Make a clear lid rise by itself when its latch lets go. The lid turns 100° on a 2.5 mm pin, and its weight pulls it shut with 35 N mm when closed. The spring should beat that by a little, not fling the lid.

It sits round the pin, between two lid knuckles 12 mm apart. With the lid shut, and measured from the pin's axis, the case has a flat 3.7 mm below and the lid a flat 2.8 mm above. Both run forward from the pin; a wall stands 5.3 mm in front. The lid is fitted standing open, so the spring should be almost slack there.

Spills and ethanol reach it. Quantity: 3,000 a year.

A torsion spring round the pin fits the gap and needs no fixing, since each leg just bears on a flat. Stainless 301 wire stands the spills.

The wire is 0.8 mm. With the lid shut, the coil has a mean diameter of 4.2 mm and about 10.4 turns; free, it has 4.32 mm and about 10.2. Its rate is 190,000 x 0.8⁴ / (64 x 4.2 x 10.4) = 28 N mm per radian. Wound 5° with the lid open and 105° with it shut, it gives about 51 N mm, or 16 more than the weight.

Closing winds the coil tighter, so its bore matters: 3.4 mm when shut, still 0.45 mm clear of the pin all round. At 0.9 mm pitch the coil is about 10.2 mm long, inside the 12 mm gap.

Both legs point forward and are 4.8 mm long, short of the wall. One drops 14° to the case, the other rises 3.5° to the lid.

CAD program (CadQuery, mm):

```python
"""Lid spring, drawn as it is with the lid shut, already wound by 105°.

To be coiled with 105° less sweep, at a mean diameter of 4.32 mm.
Wound about z, the pin's axis; both legs point to -y, which is forward.
Turned by 14° about z it lies as fitted, with +x down.
"""

import math

import cadquery as cq

COIL_WIRE, COIL_R, COIL_PITCH, COIL_LEG = 0.8, 2.1, 0.9, 4.8
COIL_DROP, COIL_RISE = 14, 3.5  # slopes of the legs that bear on shell and lid
COIL_SWEEP = 10.5 * 360 - COIL_DROP - COIL_RISE

coil = cq.Wire.makeHelix(COIL_PITCH, COIL_PITCH * COIL_SWEEP / 360, COIL_R)
start, end = coil.startPoint(), coil.endPoint()
angle = math.radians(COIL_SWEEP)
first = cq.Edge.makeLine(cq.Vector(COIL_R, -COIL_LEG, 0), start)
last = cq.Edge.makeLine(
    end, end + cq.Vector(-COIL_LEG * math.sin(angle), COIL_LEG * math.cos(angle), 0)
)
wire = cq.Wire.assembleEdges([first, *coil.Edges(), last])

spring = (
    cq.Workplane("ZX", origin=(COIL_R, -COIL_LEG, 0))
    .circle(COIL_WIRE / 2)
    .sweep(wire, isFrenet=True, transition="transformed")
)

result = spring
```
